The lift arm of a sewer crawler turns on a fixed cross shaft. A cover on each side of the arm must carry the arm on that shaft and shut out water at 1 bar; 600 a year. Depths run inward from the arm's side face, and positions from the shaft's axis, along and across the arm.

- Arm: 40 mm bore. Its mouth is 42.3 mm wide and 2.1 mm deep, with a 20 degree lead-in, for a 39.5 x 1.5 mm O-ring. M2.5 threads at (±19.5, 15).
- Inside, a wheel hub begins at 6.2 mm depth.
- Shaft: 13.94 mm. It carries its own O-ring, centred at 2.5 mm depth, which wants a 14.1 mm bore.
- Bearing: flanged polymer bush, 14 x 16 x 12 mm, flange 22 x 1 mm.
- A fixed rail stands 13 mm outside the face.
- Radial load 700 N, through 62 degrees of slow swing.

The load should not hang on two M2.5 screws. A 39.94 mm spigot, 6 mm deep, enters the arm's bore and takes the 700 N. The countersunk screws hold the cover in and keep it from tipping.

The O-ring is laid on the spigot first, against the flange, and the arm's lead-in squeezes it as the cover goes home. The spigot's end is chamfered to start it in the bore.

The bush sits in a 30 mm boss that reaches 11.8 mm out. With its 1 mm flange that leaves 0.2 mm to the rail, so the bush gets its full length: 700 / (14 × 12) = 4 MPa. Behind it the bore narrows to 14.1 mm for the shaft's O-ring, with a lead-in at the inner end where that ring enters. A plain 0.6 mm chamfer at 45 degrees with sharp edges would be steep enough to shave the ring and let water into the arm. So the lead-in is at 20 degrees, 1.5 mm long, with its edges rounded to 0.2 mm: it opens to 15.2 mm, over the ring's 14.7 mm, and ends at 4.5 mm depth, short of the ring's seat.

I mill it from 6061 flat bar and anodise it. The bush seat is bored while the spigot is held in the jaws, so the two run true. The plate is 2.5 mm thick and carries a shallow rib.

CAD program (build123d, mm):

```python
"""Foot cover. y points outward from the arm's middle plane, so the arm's side face lies at y = 21; x runs along the arm and z across it, from the shaft's axis."""

from functools import cache
from math import copysign
from build123d import *

CLEARANCE = {2: 2.4, 2.5: 2.9, 3: 3.4, 4: 4.5, 5: 5.5, 6: 6.6}  # ISO 273 medium
SUNK_HEAD = 2.24  # ISO 10642: head over thread diameter
PLAY = 0.06  # running and slip fits, off the shaft's diameter
SEAL_LAND = 0.1  # a bore that an O-ring turns in, over the shaft's diameter
RING_LEAD = (1.5, 0.55, 0.2)  # 20 degree lead-in for an O-ring: its length, its widening on the radius, and the radius of its edges
ARM_HALF = 21
FOOT_R = 24
WHEEL_ROOM = 40
FOOT_SPIGOT = 15
FOOT_BUSH = (14, 16, 12, 22)
FOOT_COVER_Y, FOOT_BOSS_D, FOOT_BOSS_Y, FOOT_SCREWS = 23.5, 30, 32.8, [(19.5, 15), (-19.5, 15)]
FOOT_RIB = (26, 35, 1.2)
AXES = {"x": Vector(1, 0, 0), "y": Vector(0, 1, 0), "z": Vector(0, 0, 1)}
ORIGIN = ((0, 0),)
DOWN = (Align.CENTER, Align.CENTER, Align.MAX)


def plane(axis, at):
    """The sketch plane square to an axis; it is drawn in (y, z), (x, z) or (x, y)."""
    return {"x": Plane.YZ.offset(at), "y": Plane.XZ.offset(-at), "z": Plane.XY.offset(at)}[axis]


def seats(axis, at, out, spots=ORIGIN):
    """Places on a face, with z along the axis (out > 0) or against it."""
    face = plane(axis, at)
    return [Plane(face.from_local_coords(spot), face.x_dir, AXES[axis] * copysign(1, out)).location for spot in spots]


def outline(corners):
    """A polygon; a third number rounds that corner."""
    with BuildSketch() as sketch:
        Polygon(*[c[:2] for c in corners], align=None)
        for x, y, radius in (c for c in corners if len(c) > 2):
            fillet(sketch.vertices().sort_by_distance((x, y, 0))[0], radius)
    return sketch.sketch


def oblong(x0, x1, y0, y1, radius=0):
    with BuildSketch() as sketch, Locations(((x0 + x1) / 2, (y0 + y1) / 2)):
        Rectangle(abs(x1 - x0), abs(y1 - y0))
        if radius:
            fillet(sketch.vertices(), radius)
    return sketch.sketch


def discs(d, spots=ORIGIN):
    with BuildSketch() as sketch, Locations(*spots):
        Circle(d / 2)
    return sketch.sketch


def pad(axis, start, end, *sketches, mode=Mode.ADD):
    for sketch in sketches:
        extrude(plane(axis, start) * sketch, amount=abs(end - start), dir=AXES[axis] * copysign(1, end - start), mode=mode)


def bore(axis, start, end, d, spots=ORIGIN, lead=0):
    """Holes from the face at start, with a 45 degree lead-in."""
    with Locations(*seats(axis, start, start - end, spots)):
        Cylinder(d / 2, abs(end - start), align=DOWN, mode=Mode.SUBTRACT)
        if lead:
            Cone(d / 2, d / 2 + lead, lead, align=DOWN, mode=Mode.SUBTRACT)


def countersunk(axis, start, end, screw, spots=ORIGIN):
    bore(axis, start, end, CLEARANCE[screw], spots, lead=(SUNK_HEAD * screw - CLEARANCE[screw]) / 2)


def ring_bore(start, end, d):
    """A bore outward along y, which an O-ring enters from the face at start."""
    length, widening, edge = RING_LEAD
    r, rim = d / 2, d / 2 + widening + 1
    section = outline([(0, end), (r, end), (r, start + length, edge), (r + widening, start, edge), (rim, start), (rim, start - 1), (0, start - 1)])
    revolve(section.faces(), Axis.Y, mode=Mode.SUBTRACT)


def rim_edges(part, axis, at):
    """The outer edges of the flat faces that lie at this place."""
    flat = [f for f in part.faces().filter_by(Axis((0, 0, 0), AXES[axis])) if abs(f.center().dot(AXES[axis]) - at) < 1e-4]
    return [edge for face in flat for edge in face.outer_wire().edges()]


@cache
def make_foot_cover():
    with BuildPart() as cover:
        pad("y", ARM_HALF, FOOT_COVER_Y, discs(2 * FOOT_R), outline([(-FOOT_R, 0), (FOOT_R, 0), (FOOT_R, 38, 3), (-FOOT_R, 38, 3)]))
        chamfer(rim_edges(cover, "y", FOOT_COVER_Y), 1)
        pad("y", FOOT_COVER_Y, FOOT_COVER_Y + FOOT_RIB[2], oblong(3 - FOOT_R, FOOT_R - 3, *FOOT_RIB[:2], 2))
        chamfer(rim_edges(cover, "y", FOOT_COVER_Y + FOOT_RIB[2]), 0.9)
        pad("y", FOOT_COVER_Y, FOOT_BOSS_Y, discs(FOOT_BOSS_D))
        chamfer(rim_edges(cover, "y", FOOT_BOSS_Y), 1.5)
        pad("y", ARM_HALF, FOOT_SPIGOT, discs(WHEEL_ROOM - PLAY))
        chamfer(rim_edges(cover, "y", FOOT_SPIGOT), 0.5)
        bore("y", FOOT_BOSS_Y, FOOT_BOSS_Y - FOOT_BUSH[2] + 0.9, FOOT_BUSH[1], lead=0.5)
        ring_bore(FOOT_SPIGOT, FOOT_BOSS_Y, FOOT_BUSH[0] + SEAL_LAND)
        countersunk("y", FOOT_COVER_Y, ARM_HALF, 2.5, FOOT_SCREWS)
    return cover.part


result = make_foot_cover()
```
